- This member holds two parallel hull rails apart at the front of a small manned multirotor.
- The rails' inner faces are 820 mm apart. Each rail is 30 mm deep. Datum: midway between them.
- It carries two motor controllers of 0.27 kg on one face, at ±280 mm. Each has M4 threads in its base at 30 mm either side of its middle.
- The opposite face may carry 30 mm wide tubes at ±192 mm, and must stay flat there. Another 30 mm square tube may butt against the aft side at 0.
- Worst load: one rail's motor pulls 225 N at 440 mm ahead of this member while the other is stopped. At most 99 N m of twist reaches it.
- Four a year, for dry indoor use.

Twist governs here, so the section must be closed. A 30 × 30 × 2 tube of 6061-T6 matches the rails' depth and can be welded all round at both ends. If it took the whole 99 N m, the shear would be 99,000 / (2 × 28² × 2) = 32 MPa in plain wall. The holes raise it locally.

The tube is sawn square to 820 mm, with no coping, because the rails' faces are flat.

The controllers are tapped from below, so their screws must come from inside the tube. Four 4.5 mm holes at ±250 and ±310 mm take the screws. A 9 mm hole opposite each lets the screw and its driver in. None of them falls under the tubes at ±192 mm. All are drilled in a jig before welding.

The part in build123d (millimetres):

```python
"""Front bar."""

from build123d import *

SIDES = (-1, 1)
ON_BASE = (Align.CENTER, Align.CENTER, Align.MIN)
UP, DOWN = (0, 0, 1), (0, 0, -1)
CLEAR = {3: 3.4, 4: 4.5, 5: 5.5, 6: 6.6, 8: 8.5}
VENT = 3  # in each hollow that welds close
RIVET_HOLE = 4.9
RIVNUT_D = 6
TUBE, TUBE_R = 30, 2
WALL, BEARER_W = 2, 50
FACE = TUBE / 2
RAIL_Y, SIDE_Y = 425, 865
RAIL_Z = (360, 610)
ARM_Z = tuple(z + TUBE for z in RAIL_Z)  # the cross arms lie on the rails
NOSE_X, FIRST_ARM_X, ARM_PITCH = -440, 315, 850
ARM_X = tuple(FIRST_ARM_X + k * ARM_PITCH for k in range(3))
TAIL_X = ARM_X[-1] + FACE
OVERHANG = 45  # tube beyond a rotor's axis
TIE_LENGTH = ARM_PITCH - TUBE
POST_LENGTH = RAIL_Z[1] - ARM_Z[0] - TUBE
FRONT_POST_LENGTH = RAIL_Z[1] - RAIL_Z[0] - TUBE
LEAD_HOLE = 16
MOTOR_LEAD_X = 62
ESC_LEAD_Y = 372
NOSE_LEAD_X = -40
RIVET_ROWS = ((35, 122, 10), (1200, 128, 7))  # first x, pitch and count, for the front and the rear panel
RAIL_RIVET_X = [first + pitch * k for first, pitch, count in RIVET_ROWS for k in range(count)]
POST_RIVETS = [(x, z) for x in (-9, 9) for z in (50, 145)]  # from the middle of a post's foot
FRONT_POST_RIVETS = [(9, FRONT_POST_LENGTH * k / 4) for k in (1, 2, 3)]
STRUT_X = (545, 1425)
BRACKET_LENGTH = 70
BRACKET_X = (60, *STRUT_X, TAIL_X - BRACKET_LENGTH / 2)
ESC_Y = 280
ESC_SCREWS = 60
DRIVER_HOLE = 9
BOX_X, BOX_Y = 815, 310  # packs and pilot balance the craft on its centre of thrust
PACK_PITCH = 96
BEARER_X = (BOX_X - PACK_PITCH, BOX_X + PACK_PITCH)
BOX_BOLT_Y = (-55, 55)
SLEEVE_HOLE = 12.2
BRIDGE_BOLT_Y = 162
TRAY_SCREW_Y = 60
CONSOLE_SCREW_X = (75, 180)
CAMERA_Y = -348
CAMERA_SCREWS = 42
GUIDE_X, GUIDE_SCREWS = (160, 370, 550, 1080, 1430, 1780), 32
CLIP_X = (160, 480, 680, 950, 1370, 1590, 1810)


def square_tube(size=TUBE, x=0, width=None):
    """Section of a square tube, or a wider one, that runs along x."""
    with BuildSketch(Plane.YZ.offset(x)) as section:
        RectangleRounded(width or size, size, TUBE_R)
        Rectangle((width or size) - 2 * WALL, size - 2 * WALL, mode=Mode.SUBTRACT)
    return section.sketch


def drill(holes):
    """Holes as (mouth, direction, diameter, depth), in the piece that is being built."""
    for mouth, way, d, depth in holes:
        with Locations(Plane(mouth, z_dir=way)):
            Cylinder(d / 2, depth, align=ON_BASE, mode=Mode.SUBTRACT)


def top_hole(x, d):
    return (x, 0, FACE), DOWN, d, 2 * WALL


def side_hole(x, side, d):
    return (x, side * FACE, 0), (0, -side, 0), d, 2 * WALL


def bottom_hole(x, d):
    return (x, 0, -FACE), UP, d, 2 * WALL


def rail_holes(hand, layer):
    """hand is the side that the panel lies on. A lower rail also takes the skid's bolts."""
    bolts = [hole for x in BRACKET_X for hole in (side_hole(x, hand, CLEAR[8]), side_hole(x, -hand, SLEEVE_HOLE))]
    return [*(side_hole(x, hand, RIVET_HOLE) for x in RAIL_RIVET_X), *(side_hole(x, -hand, RIVET_HOLE) for x in CLIP_X), *([] if layer else bolts)]


RAIL_LEAD_HOLES = [top_hole(x, LEAD_HOLE) for x in (NOSE_X + MOTOR_LEAD_X, NOSE_LEAD_X)]
ESC_SCREW_Y = [s * ESC_Y + e * ESC_SCREWS / 2 for s in SIDES for e in SIDES]
ESC_HOLES = [hole for y in ESC_SCREW_Y for hole in (top_hole(y, CLEAR[4]), bottom_hole(y, DRIVER_HOLE))]
ARM_HOLES = ESC_HOLES + [top_hole(s * y, LEAD_HOLE) for s in SIDES for y in (ESC_LEAD_Y, SIDE_Y - MOTOR_LEAD_X)]
CAMERA_HOLES = [bottom_hole(CAMERA_Y + s * CAMERA_SCREWS / 2, RIVNUT_D) for s in SIDES]
BEARER_BOLT_Y = [s * y for s in SIDES for y in (BRIDGE_BOLT_Y, *(BOX_Y + y for y in BOX_BOLT_Y))]
BEARER_HOLES = [hole for y in BEARER_BOLT_Y for hole in (top_hole(y, SLEEVE_HOLE), bottom_hole(y, CLEAR[8]))] + [bottom_hole(s * TRAY_SCREW_Y, RIVNUT_D) for s in SIDES]
GUIDE_HOLES = {end: [top_hole(x + s * GUIDE_SCREWS / 2, RIVNUT_D) for x in GUIDE_X for s in SIDES if end * (x - BOX_X) > 0] for end in SIDES}
TUBES = {
    "lower_left_rail": (NOSE_X - OVERHANG, TAIL_X, RAIL_LEAD_HOLES, rail_holes(-1, 0)),
    "lower_right_rail": (NOSE_X - OVERHANG, TAIL_X, RAIL_LEAD_HOLES, rail_holes(1, 0)),
    "upper_left_rail": (NOSE_X - OVERHANG, TAIL_X, RAIL_LEAD_HOLES, rail_holes(1, 1)),
    "upper_right_rail": (NOSE_X - OVERHANG, TAIL_X, RAIL_LEAD_HOLES, rail_holes(-1, 1)),
    "cross_arm": (-SIDE_Y - OVERHANG, SIDE_Y + OVERHANG, ARM_HOLES, []),
    "tail_arm": (-SIDE_Y - OVERHANG, SIDE_Y + OVERHANG, ARM_HOLES + CAMERA_HOLES, []),
    "tie": (-TIE_LENGTH / 2, TIE_LENGTH / 2, [bottom_hole(0, VENT)], []),
    "front_bar": (FACE - RAIL_Y, RAIL_Y - FACE, ESC_HOLES, []),
    "bearer": (FACE - RAIL_Y, RAIL_Y - FACE, [bottom_hole(0, VENT)], BEARER_HOLES),
    "front_spine": (FACE, BEARER_X[0] - BEARER_W / 2, GUIDE_HOLES[-1], []),
    "rear_spine": (BEARER_X[1] + BEARER_W / 2, TAIL_X, GUIDE_HOLES[1], []),
    "post": (0, POST_LENGTH, [bottom_hole(POST_LENGTH / 2, VENT)], [((z, x, FACE), DOWN, RIVET_HOLE, 2 * WALL) for x, z in POST_RIVETS]),
    "front_post": (0, FRONT_POST_LENGTH, [top_hole(FRONT_POST_LENGTH / 2, VENT)], [((z, FACE, x), (0, -1, 0), RIVET_HOLE, 2 * WALL) for x, z in FRONT_POST_RIVETS]),
    "console_tube": (-FACE, ARM_X[0] - FACE, [], [top_hole(x, RIVNUT_D) for x in CONSOLE_SCREW_X]),
}
name = "front_bar"
width = TUBE

start, end, holes, later = TUBES[name]
with BuildPart() as tube:
    extrude(square_tube(x=start, width=width), end - start, dir=(1, 0, 0))
    drill(holes + later)

result = tube.part
```
